Hot fat from a doner grill runs into a removable pan under the base.

- Datum: the middle between two ledges that run left to right; heights from the bench.
- Ledge tops at 42 mm, inner edges 426 mm apart, with upright webs 450 mm apart. The ledges are 422 mm long, half of it to each side of the datum. The base's underside is at 52 mm, and reaches 295 mm to the right.
- The fat leaves a 20 mm tube that ends at 46 mm, 120 mm right of the datum and 199 mm in front. Two weep holes are 165 mm right, 55 mm in front and 145 mm behind.
- Hold at least 4.5 litres.
- The pan comes out to the right by hand. It passes a levelling foot 255 mm right and 233 mm in front: 50 mm across up to 6 mm high, tapering to 24 mm across at 18 mm, with a 10 mm stem above 24 mm. On the stem, an M10 nut 16 mm across flats hangs from the base's underside down to 43.6 mm.
- Washed daily; 150 a year.

Height is scarce here, so the volume has to come from the area. The pan is 420 mm square, and 418 x 418 x 31 mm inside gives 5.4 litres. That width also brings the inner face of the front wall out to 209 mm, level with the outer edge of the tube.

It is folded from 1 mm stainless 304 with the four corners welded tight. Front and back walls end in flanges that hang on the ledges. The back one is 14 mm wide: 11 mm of overlap, with 1 mm of play to the web. At 12 mm the play would be 3 mm: in a pan pushed back that far, the front wall's inner face would stand at 206 mm, and fat from the tube's edge at 209 mm could land on the flange and run off outside. With 1 mm of play the face stays at 208 mm or further out, which keeps the tube's edge over the part of the rim that rounds inward. The front flange is 9 mm wide, with 6 mm of overlap, because it has to pass the nut on the levelling foot.

The floor hangs 10 mm above the bench. That lets the pan pass over the 6 mm high disc of the levelling foot, which it would otherwise catch on its way out.

The right wall carries a 20 mm lip to pull on. It ends 64 mm inside the base's edge, the 9 mm above it are too low for a thumb, and a flat lip would give the fingers nothing to hook behind. So its outer edge is folded down by 10 mm: the fingers reach in below it, 32 mm above the bench, and pull from behind. The short cut edges at the lip's ends are deburred by hand.

The lip's ends run 10 mm past the wall. At 16 mm they would pass only 0.6 mm below the nut on the foot's stem, and reach under its corners: a pan that is lifted a little on its way out would catch there, and spill hot fat. A thin nut, 5 mm high, would leave 4 mm, but the pan can rise by 9 mm before it meets the base. So the lip and the front flange both end 219 mm in front of the datum, and the nut's corners reach to 223.8 mm. Even in a pan pushed forward by 3 mm, where its wall meets the ledge, they pass beside the nut with nearly 2 mm to spare.

CAD program (build123d, mm):

```python
"""Fat pan."""

import itertools
import math
from build123d import *

X, Y, Z = Vector(1, 0, 0), Vector(0, 1, 0), Vector(0, 0, 1)


def pair(half, middle=0):
    return (middle - half, middle + half)


SEAM = 0.2  # gap at a folded corner: each is TIG welded tight and dressed, but drawn open
EDGE_BREAK = 0.2  # on the cut edges of outer panels that are too large for the tumbler
PAN_HALF = 210
PAN_FLOOR = 10
PAN_TOP = 43


def lay(axis, level, outline):
    """An outline as points in space: square to the axis, at that level, its two numbers in the order x, y, z."""
    return [Vector(*p[: "xyz".index(axis)], level, *p["xyz".index(axis) : 2]) for p in outline]


def oblong(u0, u1, v0, v1, r=0):
    return [(u0, v0, r), (u1, v0, r), (u1, v1, r), (u0, v1, r)]


def sides(corners):
    return list(zip(corners, corners[1:] + corners[:1]))


def lip(a, b, way, inset=0, taper=0):
    """A flange that stands on the edge from a to b."""
    a, b = Vector(a), Vector(b)
    along = (b - a).normalized()
    return [a + along * inset, b - along * inset, b - along * (inset + taper) + way, a + along * (inset + taper) + way]


def pan(floor, way, inset, walls=(0, 1, 2, 3)):
    """A face with a flange on each of the sides named."""
    return [floor, *(lip(*sides(floor)[k], way, inset) for k in walls)]


def sheet(t, side, *faces):
    """Sheet metal on faces that are drawn to their mould lines. The metal lies on that side of the first face,
    and each later face is bent from the earlier one that it meets, at an inside radius of one thickness."""

    def normal(face):
        return sum((a.cross(b) for a, b in sides(face)), Vector()).normalized()

    def common(a, b, c, d):
        along = (b - a).normalized()
        low, high = sorted(((c - a).dot(along), (d - a).dot(along)))
        return max(low, 0), min(high, (b - a).length)

    def meeting(j):
        for i, face in enumerate(faces[:j]):
            for (m, (a, b)), (n, (c, d)) in itertools.product(enumerate(sides(face)), enumerate(sides(faces[j]))):
                along, (low, high) = (b - a).normalized(), common(a, b, c, d)
                if high - low > 1 and all((p - a).cross(along).length < 0.001 for p in (c, d)):
                    return i, m, n, along, (d - c).dot(along) > 0

    faces = [[Vector(p) for p in face] for face in faces]
    if normal(faces[0]).dot(side) < 0:
        faces[0].reverse()
    setbacks, bends, flats = [[0] * len(face) for face in faces], [], []
    for j in range(1, len(faces)):
        if meeting(j)[-1]:
            faces[j].reverse()
        i, m, n, along, _ = meeting(j)
        angle = math.atan2(normal(faces[j]).cross(normal(faces[i])).dot(along), normal(faces[j]).dot(normal(faces[i])))
        setbacks[i][m] = setbacks[j][n] = (2 * t if angle > 0 else t) * math.tan(abs(angle) / 2)
        bends.append((i, m, j, n, along, angle))
    for face, back in zip(faces, setbacks):
        ways = [(b - a).normalized() for a, b in sides(face)]
        flats.append([p + (ways[k] * back[k - 1] - ways[k - 1] * back[k]) / ways[k - 1].cross(ways[k]).dot(normal(face)) for k, p in enumerate(face)])
    solids = [Solid.extrude(Face(Wire.make_polygon(flat)), normal(face) * t) for flat, face in zip(flats, faces)]
    for i, m, j, n, along, angle in bends:
        up, (a, b) = normal(faces[i]) * t, sides(flats[i])[m]
        p, q = (a + along * s for s in common(a, b, *sides(flats[j])[n]))
        axis = Axis(p + up * 2, -along) if angle > 0 else Axis(p - up, along)
        solids.append(Solid.revolve(Face(Wire.make_polygon([p, q, q + up, p + up])), abs(math.degrees(angle)), axis))
    add(solids)


def break_edges(panel, t, edge, seam=0):
    """Chamfers the cut edges of a sheet on both faces. Round holes stay square, and so do edges up to seam long that run into a folded corner."""
    rims = [face for face in panel.faces() if 2 * face.area / face.outer_wire().length < t]
    skin = [face for face in panel.faces() if face not in rims]
    corners = {v for face in skin if face.geom_type == GeomType.CYLINDER for v in face.vertices()}
    free = {e for face in rims if face.area > seam * t or corners.isdisjoint(face.vertices()) for e in face.edges().filter_by(GeomType.LINE)}
    if edge:
        chamfer([e for face in skin for e in face.edges() if e in free], edge)


edge = EDGE_BREAK

faces = pan(lay("z", PAN_FLOOR, oblong(*pair(PAN_HALF), *pair(PAN_HALF))), Z * (PAN_TOP - 1 - PAN_FLOOR), 1 + SEAM)
grip = lip(*faces[2][2:], X * 20, -10)  # its ends and the front flange pass beside the levelling foot's nut
with BuildPart() as fat_pan:
    # the wider back flange keeps the front wall from sliding in under the drain tube
    sheet(1, Z, *faces, lip(*faces[1][2:], Y * -9), lip(*faces[3][2:], Y * 14), grip, lip(*grip[2:], Z * -10))
    break_edges(fat_pan, 1, edge, seam=50)

result = fat_pan.part
```
